The forearm of a robot is rolled by two gear stages. This shaft joins them: it receives torque from a large input wheel and passes it to the forearm's gear. Positions run from the shaft's rear end.

- Ball bearings 15 × 32 × 9 at 0 to 9 and at 94 to 103 mm.
- Input wheel: 30 mm bore to N7, hub from 27 to 41 mm, with a 5 × 12 mm key. It goes on from the rear.
- Forearm gear: 96 teeth of module 2 at 61 to 83 mm, its axis 113 mm away. The stage must reduce by at least 5.5.

The peak torque is 58 N m in either direction, and everything runs in oil. 1,500 shafts a year.

With 113 mm between axes and 96 teeth opposite, the pinion gets 17 teeth, a reduction of 5.65. Its root circle is only 29 mm, while the wheel's seat is 30 mm. A separate pinion on a 20 mm shaft would keep only 4.5 mm under its teeth, less a keyway, so I cut the teeth into the shaft itself.

The tooth force is 58 / 0.017 = 3.4 kN. The teeth are 26 mm wide, 2 mm over the mating gear at each side, so 22 mm carry the force and bend at 3,400 / (22 × 2 × 0.30) = 260 MPa. That suits 42CrMo4 with hardened teeth.

The shaft is turned and hobbed. A 15 mm groove of 28 mm diameter behind the teeth lies under their roots, so the hob runs out freely. Next to it a 34 mm collar stops the input wheel, which is shrunk on and secured by the key. Beyond wheel and teeth the shaft steps down to 20 mm, which gives both bearings a shoulder. The three seats are ground.

CAD program (build123d, mm):

```python
"""Idler shaft. Its rear end lies at z = 77, and z rises toward its front."""

import math
from functools import cache
from typing import NamedTuple
from build123d import *

X, Y, Z = Vector(1, 0, 0), Vector(0, 1, 0), Vector(0, 0, 1)
CUT = Mode.SUBTRACT
LEAD_IN = 0.5
K5 = 0.012  # drawn on all three seats; grind them to ISO 286 k5: +0.001 to +0.009 at 15 mm, +0.002 to +0.011 at 30 mm


class Steps(NamedTuple):
    """A turned piece from z = start: (diameter, up to z) outside and inside."""
    start: float
    outside: list
    inside: list = []
    chamfer: float = LEAD_IN


class Spur(NamedTuple):
    module: float
    teeth: int
    start: float
    end: float
    spline: bool = False

    @property
    def thinned(self):
        return 0 if self.spline else self.module * SPUR_PLAY / 2


class Key(NamedTuple):
    """DIN 6885 A, of square section, with its depth in the shaft and in the hub."""
    width: float
    length: float
    seat: float
    way: float


def polar(radius, angle, centre=(0, 0)):
    return centre[0] + radius * math.cos(math.radians(angle)), centre[1] + radius * math.sin(math.radians(angle))


def rect(u0, u1, v0, v1, r=0):
    return [(u0, v0, r), (u1, v0, r), (u1, v1, r), (u0, v1, r)]


SPUR_PLAY = 0.05  # times the module, in each mesh; only the teeth of these gears are hardened, so their bodies keep their size
RUN_OUT = 11  # for the hob
SHORT_KEY = Key(5, 12, 3, 2.3)
GEAR_FLOOR = 86
WHEEL_4 = Spur(1, 152, 105, 117)
IDLER_PINION = Spur(2, 17, 136, 162)
B_6002 = (15, 32, 9)
IDLER_BEARING_AT = 171


def plane_at(axis, level):
    """The sketch plane across an axis: (y, z) across x, (x, z) across y, (x, y) across z."""
    return Plane.YZ.offset(level) if axis == X else Plane.XZ.offset(-level) if axis == Y else Plane.XY.offset(level)


def corners_of(outline):
    """For each corner (u, v, radius): where its arc begins, its middle and its end, or just the sharp corner."""
    out = []
    for before, here, after in zip(outline[-1:] + outline[:-1], outline, outline[1:] + outline[:1]):
        p, r = Vector(here[:2]), here[2] if len(here) > 2 else 0
        a, b = (Vector(before[:2]) - p).normalized(), (Vector(after[:2]) - p).normalized()
        half = math.radians(a.get_angle(b)) / 2
        out.append([p + a * (r / math.tan(half)), p + (a + b).normalized() * (r / math.sin(half) - r), p + b * (r / math.tan(half))] if r else [p])
    return out


def sketch_of(outline, plane=Plane.XY):
    corners = corners_of(outline)
    with BuildSketch(plane) as sketch:
        with BuildLine():
            for here, after in zip(corners, corners[1:] + corners[:1]):
                if len(here) == 3:
                    ThreePointArc(*here)
                if (here[-1] - after[0]).length > 1e-6:
                    Line(here[-1], after[0])
        make_face()
    return sketch.sketch


def prism(axis, start, end, outline, draft=0, mode=Mode.ADD):
    """Extrudes an outline along an axis; with draft it narrows toward its end."""
    face, way = sketch_of(outline, plane_at(axis, start)).face(), axis * math.copysign(1, end - start)
    extrude(face if face.normal_at().dot(way) > 0 else -face, abs(end - start), dir=way, taper=draft, mode=mode)


def revolved(axis, profile, centre=(0, 0), mode=Mode.ADD):
    """Revolves a profile of (radius, level, corner radius) about an axis through centre."""
    across = plane_at(axis, 0)
    origin = across.from_local_coords(centre)
    seam = across.x_dir * 0.6 - across.y_dir * 0.8
    revolve(sketch_of(profile, Plane(origin, x_dir=seam, z_dir=seam.cross(axis))).face(), Axis(origin, axis), mode=mode)


def ring(start, end, bore, outside, mode=Mode.ADD):
    revolved(Z, rect(bore / 2, outside / 2, start, end), mode=mode)


def step_line(start, steps, inward, lead=LEAD_IN):
    """(radius, z) along stepped diameters, with a lead-in on each edge that stands out."""
    line, sign = [], -1 if inward else 1
    for k, (d, end) in enumerate(steps):
        r, begin = d / 2, steps[k - 1][1] if k else start
        first, last = (d > 0 and (not 0 <= n < len(steps) or sign * (d - steps[n][0]) > 2 * lead) for n in (k - 1, k + 1))
        line += [(r - sign * lead, begin), (r, begin + lead)] if first else [(r, begin)]
        line += [(r, end - lead), (r - sign * lead, end)] if last else [(r, end)]
    return line


def lines_of(steps):
    """The outer and the inner line of a turned piece, each with z rising."""
    return step_line(steps.start, steps.outside, False, steps.chamfer), step_line(steps.start, steps.inside or [(0, steps.outside[-1][1])], True)


def turned(outer, inner):
    while len(inner) > 2 and inner[0][0] == inner[1][0] == inner[2][0] == 0:
        inner = inner[:1] + inner[2:]
    revolved(Z, outer + inner[::-1])


def flank(module, teeth, shift, low, high, thinned):
    """Radius and half angle of a tooth from its root to its tip: a radial foot under the base circle, then the involute in one arc or two."""
    pitch, pressure = module * teeth / 2, math.radians(20)
    base, root, tip = pitch * math.cos(pressure), pitch + (shift - low) * module, pitch + (shift + high) * module
    thick = (math.pi / 2 + 2 * shift * math.tan(pressure) - thinned / module) / teeth + math.tan(pressure) - pressure
    (first, last), steps = (math.sqrt(max(r / base, 1) ** 2 - 1) for r in (root, tip)), 4 if root < base else 2
    rolls = [first + (last - first) * k / steps for k in range(steps + 1)]
    return [(root, math.degrees(thick))] * (root < base) + [(base * math.hypot(1, t), math.degrees(thick - t + math.atan(t))) for t in rolls]


def flank_edges(points):
    foot = 1 - len(points) % 2
    return [Edge.make_line(*points[:2]) for _ in range(foot)] + [Edge.make_three_point_arc(*points[k:k + 3]) for k in range(foot, len(points) - 1, 2)]


def tip_of(gear):
    return gear.module * (gear.teeth + 2)


def relief_of(gear):
    """A diameter just under the roots."""
    return gear.module * (gear.teeth - 2.6)


def toothed(count, side):
    """The outline of a gear, with a tooth on +x."""
    step, edges = 360 / count, []
    for k in range(count):
        up, down = [polar(r, k * step - a) for r, a in side], [polar(r, k * step + a) for r, a in side]
        edges += flank_edges(up) + flank_edges(down)
        edges += [Edge.make_line(up[-1], down[-1]), Edge.make_line(down[0], polar(side[0][0], (k + 1) * step - side[0][1]))]
    return Wire(edges)


def hobbed(gear, run_out=0):
    """Cuts the tooth gaps, and a groove for the hob before (-1) or behind them (1)."""
    gaps = Face(Wire.make_circle(tip_of(gear) / 2 + 1), [toothed(gear.teeth, flank(gear.module, gear.teeth, 0, 1.25, 1.1, gear.thinned))])
    extrude(Pos(0, 0, gear.start) * gaps, gear.end - gear.start, dir=Z, mode=CUT)
    if run_out:
        edge = gear.end if run_out > 0 else gear.start
        ring(edge, edge + run_out * RUN_OUT, relief_of(gear), tip_of(gear) + 1, CUT)


def geared(steps, gear, run_out=0):
    turned(*lines_of(steps))
    hobbed(gear, run_out)


def key_outline(key, z):
    return rect(-key.width / 2, key.width / 2, z - key.length / 2, z + key.length / 2, key.width / 2)


def key_seats(keys):
    for key, diameter, z in keys:
        prism(X, diameter / 2 - key.seat, diameter / 2 + 1, key_outline(key, z), mode=CUT)


SMALL_SEAT = B_6002[0]
IDLER_SEAT = 30
SHAFT_START = GEAR_FLOOR - B_6002[2]
IDLER_STEPS = Steps(SHAFT_START, [(SMALL_SEAT + K5, GEAR_FLOOR), (20, WHEEL_4.start - 1), (IDLER_SEAT + K5, WHEEL_4.end + 1), (34, IDLER_PINION.start),
                                  (tip_of(IDLER_PINION), IDLER_PINION.end), (20, IDLER_BEARING_AT), (SMALL_SEAT + K5, IDLER_BEARING_AT + B_6002[2])])
IDLER_RUN_OUT = (15, 28)  # for the hob: length and diameter
IDLER_KEYS = [(SHORT_KEY, IDLER_SEAT, (WHEEL_4.start + WHEEL_4.end) / 2)]


@cache
def make_idler_shaft():
    with BuildPart() as part:
        geared(IDLER_STEPS, IDLER_PINION)
        ring(IDLER_PINION.start - IDLER_RUN_OUT[0], IDLER_PINION.start, IDLER_RUN_OUT[1], 40, CUT)
        key_seats(IDLER_KEYS)
    return part.part


result = make_idler_shaft()
```
